This cap ends the forward stroke of a starter's pinion shaft and takes the push of its return spring. Measure rearward from the cap's front rim.

At full stroke the rim lands on a fixed-length sleeve, whose end face is a ring from 16.9 to 19.4 mm across. The spring, 14.6 mm outside, stands 6 mm deep in that sleeve and still needs 9.9 mm of length then. It pushes the cap rearward with 11 to 25 N.

The shaft's tail, 12 mm across, passes through and ends at 8.5 mm. A ring of 1 mm round wire sits in its groove, centred at 6.0 mm and 13 mm outside. The cap bears on this ring, and must keep it from springing open. Cranking thrust through ring and cap is 1.0 kN at stall and 6.5 kN in a kick-back. Expect dust and oil mist, and 100,000 pieces a year.

The cap is struck on one side and bears on a thin wire on the other, so it is turned from 16MnCr5 bar, case-hardened and blackened.

It is 20 mm across and 7 mm long, with a recess from each end. The front one, 16.2 mm wide and 4 mm deep, gives the spring 10 mm at full stroke. The rim around it meets the sleeve on about 72 mm², which is 90 MPa in the kick-back.

The rear pocket is 13.2 mm wide. The wire ring would have to open to 14 mm to leave its groove, so the pocket locks it in. A corner radius of 0.6 mm cradles the 1 mm wire. Between the recesses is a 1.5 mm web with a 12.3 mm hole for the tail. Its shear at the pocket's edge is 6,500 / (π x 13.2 x 1.5) = 105 MPa.

The part in OpenSCAD (millimetres):

```openscad
// Spring cap.

$fn = 96;

EDGE = 0.3;
TAIL_D = 12;
CAP_D = 20;
CAP_L = 7;
CAP_BORE = 16.2;
CAP_DEPTH = 4;
CAP_WEB = 1.5;
CAP_HOLE = 12.3;
CLIP_GROOVE_R = 0.6;
CLIP_POCKET = TAIL_D + 2 * CLIP_GROOVE_R;
CLIP_SEAT_Z = CAP_DEPTH + CAP_WEB;

eps = 0.01;

module bore() {
    r = CAP_BORE / 2;
    rotate_extrude()
        hull() {
            translate([0, -eps]) square([r, eps]);
            translate([r - EDGE, CAP_DEPTH - EDGE]) circle(EDGE);
            square([r - EDGE, CAP_DEPTH]);
        }
}

module clip_pocket() {
    r = CLIP_POCKET / 2;
    rotate_extrude()
        hull() {
            translate([0, CLIP_SEAT_Z])
                square([r - CLIP_GROOVE_R, CAP_L - CLIP_SEAT_Z]);
            translate([r - CLIP_GROOVE_R, CLIP_SEAT_Z + CLIP_GROOVE_R])
                circle(CLIP_GROOVE_R);
            translate([0, CAP_L]) square([r, eps]);
        }
}

module body() {
    r = CAP_D / 2;
    rotate_extrude()
        polygon([
            [0, 0],
            [r - EDGE / 2, 0],
            [r, EDGE / 2],
            [r, CAP_L - EDGE],
            [r - EDGE, CAP_L],
            [0, CAP_L]
        ]);
}

module cap() {
    difference() {
        body();
        bore();
        clip_pocket();
        translate([0, 0, -eps])
            cylinder(d = CAP_HOLE, h = CAP_L + 2 * eps);
    }
}

cap();
```
